This part carries the bearing at the free end of a cleaner's brush roller and shuts that end of the roller's housing against dust. It goes in and out with the roller, from below. x runs outward from the end of the roller's core; heights are from its axis; mm.

- Housing: half barrel, inner radius 21.5, with near-upright walls below the axis. Its end wall exists only above height 16.5; its inner face leans from x 4.2 there to x 4.1 at the top.
- Guard underneath: face at height -15, with a rib at x 4.0, 2.6 high.
- Bearing: bronze bush 4 x 8 x 4.
- Roller: flange 25 across, ending at x 2.0; a hub 7 across ends at x 2.4.
- Roller pin: 3.97 across. A steel clip on it, 7 across, turns at x 7.7 and may touch this part.
- 10 N in any direction across the axis, 1,000 rpm.

Yearly need: 60,000.

The steel clip can rub on this part at 1,000 rpm, which decides for acetal: it slides on steel without oil.

A plate fills the end of the barrel. It has a radius of 21.3 mm above the axis, straight sides below, and a flat foot at height -15. That leaves at least 0.2 mm at its sides and top, so it slides up with the roller. The straight sides keep it from turning, and the foot stands on the guard.

The plate lies from x 2.5 to 3.8. It is 0.5 mm from the flange and 0.2 mm from the guard's rib, which holds the foot, while the end wall backs the top.

The bush is 4 mm long and the plate only 1.3 mm, so a 12 mm boss runs out to x 7.5. The seat is 7.96 mm across, a 0.04 mm press. It ends in a 1 mm shoulder with a 4.6 mm hole, so the bush cannot be pushed through and the pin runs free. The mould is fed at the boss's rim, away from the sliding edges.

CAD program (build123d, mm):

```python
"""Idle block. It shuts the idle end of the housing, behind the end wall and a rib of the guard; drawn about the roller's axis, with y up and z outward from the core's end (x in the brief)."""

from math import radians, tan
from build123d import *

DRAFT = 0.6
BUSH_PRESS = 0.04
CHAMFER = 0.4
ARCH_R = 21.5
ARCH_BOTTOM = -15
IDLE_BUSH = (4, 8, 4)
IDLE_PLATE = (2.5, 3.8)
IDLE_FACE = 7.5


def rectangle(x0, x1, y0, y1, radius=0):
    with BuildSketch() as sketch:
        with Locations(((x0 + x1) / 2, (y0 + y1) / 2)):
            RectangleRounded(abs(x1 - x0), abs(y1 - y0), radius) if radius else Rectangle(abs(x1 - x0), abs(y1 - y0))
    return sketch.face()


def rod(at, d, z0, z1):
    return Solid.make_cylinder(d / 2, abs(z1 - z0), Plane((*at, min(z0, z1))))


def post(at, d, z0, z1, angle=DRAFT):
    """A boss or core pin, d across at z0, narrowing toward z1."""
    return Solid.make_cone(d / 2, d / 2 - abs(z1 - z0) * tan(radians(angle)), abs(z1 - z0), Plane((*at, z0), z_dir=(0, 0, z1 - z0)))


def lead_in(at, d, z, inward):
    """The chamfer at the mouth of a bore that runs up (1) or down (-1) from z."""
    return post(at, d + 2 * CHAMFER, z, z + inward * (CHAMFER + 0.1), 45)


def cut(*solids):
    add(solids, mode=Mode.SUBTRACT)


r, (inner, outer), (bore, outside, length) = ARCH_R - 0.2, IDLE_PLATE, IDLE_BUSH
with BuildPart() as bearing:
    with BuildSketch(Plane.XY.offset(inner)):
        Circle(r)
        add(rectangle(-r, r, ARCH_BOTTOM, 0))
        add(rectangle(-r, r, -r, ARCH_BOTTOM), mode=Mode.SUBTRACT)
    extrude(amount=outer - inner)
    add(post((0, 0), outside + 4, outer, IDLE_FACE))
    cut(rod((0, 0), outside - BUSH_PRESS, inner, inner + length), rod((0, 0), bore + 0.6, inner, IDLE_FACE), lead_in((0, 0), outside, inner, 1))

result = bearing.part
```
